- Two of these close round an empty drink can and hold it to a toy's spine. One shape must serve all four places, front and back.
- Datum: the can's axis at mid-height of the ring; x across, z outward through the ring's middle.
- Can: 66 mm across, wall about 0.1 mm, 13 g. It must not be dented, even when a child overtightens.
- The halves meet at z 0 and are drawn together by M2.5 × 12 bolts along z at x ±40. Nuts are 5 mm across flats.
- At the back: a plate at z 40 with a 2.2 × 6.5 screw through its 1.5 mm thickness at x 0, and two 2.6 mm sockets, 3.2 deep, at x ±8.2, mouths at z 36.8.
- At the front: a leg with a 5.2 mm socket, 2 deep, screwed on at z 40; and arm fittings with a 5 mm pilot, 1 mm long, on the bolts.
- 600,000 a year.

Every feature lies along z: pegs, bolt holes, pockets and screw boss. At 600,000 a year that matters, because the mould needs no slide. The material is clear ABS, which shows the can.

The 66.6 mm bore clears the can. Four beads reach in to 66 mm, and the thin wall can spring between them. The lugs start 0.3 mm apart; an estimated 5 N closes that gap, and from there the lugs take the bolt's pull instead of the can.

The band is 1.4 mm thick and 9.4 high. A rib out to a 36.5 mm radius stiffens it and is cored from the can's side to keep the walls even.

Each half has a pin at one end and its hole at the other, so two equal halves line up. A six-sided pocket, 1 mm deep, holds a nut or centres a bolt's head or an arm fitting.

The boss reaches z 40, and two 2.4 mm pegs beside it stop the ring turning.

CAD program (CadQuery, mm):

```python
"""Half ring. The can's axis is y; the screw boss points to +z."""

import math
import cadquery as cq

DRAFT = 1  # bosses, lugs and six-sided pockets
WALL_DRAFT = 0.6  # pilot hole, slots and the ends of the rib's groove
PLAY = 0.2  # between mouldings that slip together
LEAD_IN = 0.3
PILOT_D = 1.75
SCREW_HOLE_D = 2.4
BOSS_D = 4.8
BOLT_HOLE_D = 2.7
NUT_AF = 5
CAN_D = 66
RING_BORE_D, RING_BEAD_R, RING_BEAD_ANGLES = 66.6, 1.5, (12, 36)
RING_H, RING_BAND, RING_RIB_H, RING_RIB_R, RING_TAPER = 9.4, 1.4, 4, 36.5, 6
RING_GAP = 0.3  # as the beads first touch the can; its wall springs in under them, some 5 N shuts the gap, and the lugs take the rest of the bolt's pull
LUG_Y, LUG_R, LUG_T, LUG_POCKET = 40, 4.2, 3, 1  # the six-sided pocket holds a nut, or centres a bolt's head or a shoulder fitting
LUG_PIN_Y, LUG_PIN_D, LUG_PIN_L = 35.5, 1.8, 1.5  # each half has a pin at one end and its hole at the other
RING_PEG_Y, RING_PEG_D, RING_PEG_L = 8.2, 2.4, 2.5
RING_SLOT_Y = 23
SPINE_X = 40
SOCKET_H = 3.2  # depth of the spine's sockets for the pegs


def tan(degrees):
    return math.tan(math.radians(degrees))


def pair(*spots):
    """Each spot on both sides of the middle."""
    return [(side * u, v) for u, v in spots for side in (-1, 1)]


def post(spots, d, root, tip, draft=DRAFT):
    """Round bosses or cored holes along z, of diameter d at the root and narrower at the tip."""
    length = abs(tip - root)
    way = cq.Vector(0, 0, math.copysign(1, tip - root))
    return cq.Workplane().newObject([
        cq.Solid.makeCone(d / 2, d / 2 - length * tan(draft), length, cq.Vector(u, v, root), way)
        for u, v in spots
    ])


def bore(spots, d, start, end):
    """Holes formed by plain core pins."""
    return cq.Workplane(origin=(0, 0, start)).pushPoints(spots).circle(d / 2).extrude(end - start)


def pilot(spots, mouth, floor):
    """Blind holes for tapping screws, each with a lead-in."""
    hole = post(spots, PILOT_D + 0.05, mouth, floor, WALL_DRAFT)
    return hole.union(post(spots, SCREW_HOLE_D, mouth, mouth + math.copysign(0.4, floor - mouth), 45))


def slab(u0, u1, v0, v1, root, tip, draft=WALL_DRAFT):
    """A rectangular wall or pocket along z, with draft."""
    return (
        cq.Workplane(origin=((u0 + u1) / 2, (v0 + v1) / 2, root))
        .rect(abs(u1 - u0), abs(v1 - v0))
        .extrude(tip - root, taper=draft)
    )


def ring_groove():
    """What is cored out of the half ring's rib, from the can's side."""
    inner, outer, half = CAN_D / 2 - 1, RING_RIB_R - 1.2, RING_RIB_H / 2 - 1.2
    flare = (outer - inner) * tan(RING_TAPER)
    limits = slab(-3.5, -31, -RING_H, RING_H, 0, RING_RIB_R).union(
        slab(3.5, 31, -RING_H, RING_H, 0, RING_RIB_R)
    )
    return (
        cq.Workplane("XY")
        .polyline([(inner, -half - flare), (outer, -half), (outer, half), (inner, half + flare)])
        .close()
        .revolve(360, (0, 0, 0), (0, 1, 0))
        .intersect(limits)
    )


def ring_beads():
    """The low beads along the bore, which alone touch the can."""
    r = CAN_D / 2 + RING_BEAD_R
    spots = pair(*[(r * math.sin(math.radians(a)), r * math.cos(math.radians(a))) for a in RING_BEAD_ANGLES])
    return (
        cq.Workplane("XZ")
        .pushPoints(spots)
        .circle(RING_BEAD_R)
        .extrude(RING_H / 2 - 0.3, both=True)
        .intersect(cq.Workplane("XZ").circle(RING_BORE_D / 2 + 0.2).extrude(RING_H, both=True))
    )


def ring_lug(start, root, tip):
    """The lug at the +x end, rounded about its bolt, with draft."""
    outlines = []
    for z in (root, tip):
        inset = (z - root) * tan(DRAFT)
        x, r = start + inset, LUG_R - inset
        outlines.append(
            cq.Workplane(origin=(0, 0, z))
            .moveTo(x, -r)
            .lineTo(LUG_Y, -r)
            .threePointArc((LUG_Y + r, 0), (LUG_Y, r))
            .lineTo(x, r)
            .close()
            .val()
        )
    return cq.Workplane(obj=cq.Solid.makeLoft(outlines, True))


inner, outer, seat = RING_BORE_D / 2, RING_BORE_D / 2 + RING_BAND, SPINE_X - SOCKET_H
face, back = RING_GAP / 2, RING_GAP / 2 + LUG_T

half = [(inner, RING_H / 2), (outer, RING_H / 2 - RING_BAND * tan(RING_TAPER)),
        (outer, RING_RIB_H / 2 + (RING_RIB_R - outer) * tan(RING_TAPER)), (RING_RIB_R, RING_RIB_H / 2)]
ring = (
    cq.Workplane("XY")
    .polyline([(r, -h) for r, h in half] + half[::-1])
    .close()
    .revolve(360, (0, 0, 0), (0, 1, 0))
    .intersect(
        cq.Workplane(origin=(0, 0, face))
        .box(3 * RING_RIB_R, 2 * RING_H, 2 * RING_RIB_R, centered=(True, True, False))
    )
    .union(ring_beads())
)

lug = ring_lug(inner + 0.3, face, back)
ring = ring.union(lug).union(lug.rotate((0, 0, 0), (0, 0, 1), 180))
pockets = (
    cq.Workplane(cq.Plane(origin=(0, 0, back), xDir=(0, 1, 0), normal=(0, 0, 1)))
    .pushPoints([(0, -LUG_Y), (0, LUG_Y)])
    .polygon(6, (NUT_AF + PLAY) / math.cos(math.radians(30)))
    .extrude(-LUG_POCKET, taper=DRAFT)
)
ring = ring.cut(pockets).cut(bore(pair((LUG_Y, 0)), BOLT_HOLE_D, face, back))
for mouth, way in ((face, 1), (back - LUG_POCKET, -1)):
    ring = ring.cut(post(pair((LUG_Y, 0)), BOLT_HOLE_D + 2 * LEAD_IN, mouth, mouth + way * 0.4, 45))

ring = (
    ring
    .union(post([(LUG_PIN_Y, 0)], LUG_PIN_D, face, face - LUG_PIN_L, draft=5))
    .cut(post([(-LUG_PIN_Y, 0)], LUG_PIN_D + PLAY, face, face + LUG_PIN_L + PLAY, draft=5))
    .union(post([(0, 0)], BOSS_D + 0.2, inner + 0.5, SPINE_X))
    .union(post(pair((RING_PEG_Y, 0)), BOSS_D - 0.4, inner, seat))
    .union(post(pair((RING_PEG_Y, 0)), RING_PEG_D, seat, seat + RING_PEG_L, draft=2))
)
for u, _ in pair((RING_PEG_Y, 0)):
    ring = ring.union(
        slab(u - 0.6, u + 0.6, -RING_H / 2 + 0.6, RING_H / 2 - 0.6, inner - 0.3, inner + 2.2, draft=2)
    )
ring = ring.cut(pilot([(0, 0)], SPINE_X, inner + 1)).cut(ring_groove())
for u, _ in pair((RING_SLOT_Y, 0)):
    ring = ring.cut(slab(u - 1.6, u + 1.6, -0.8, 0.8, 22, inner))

result = ring
```
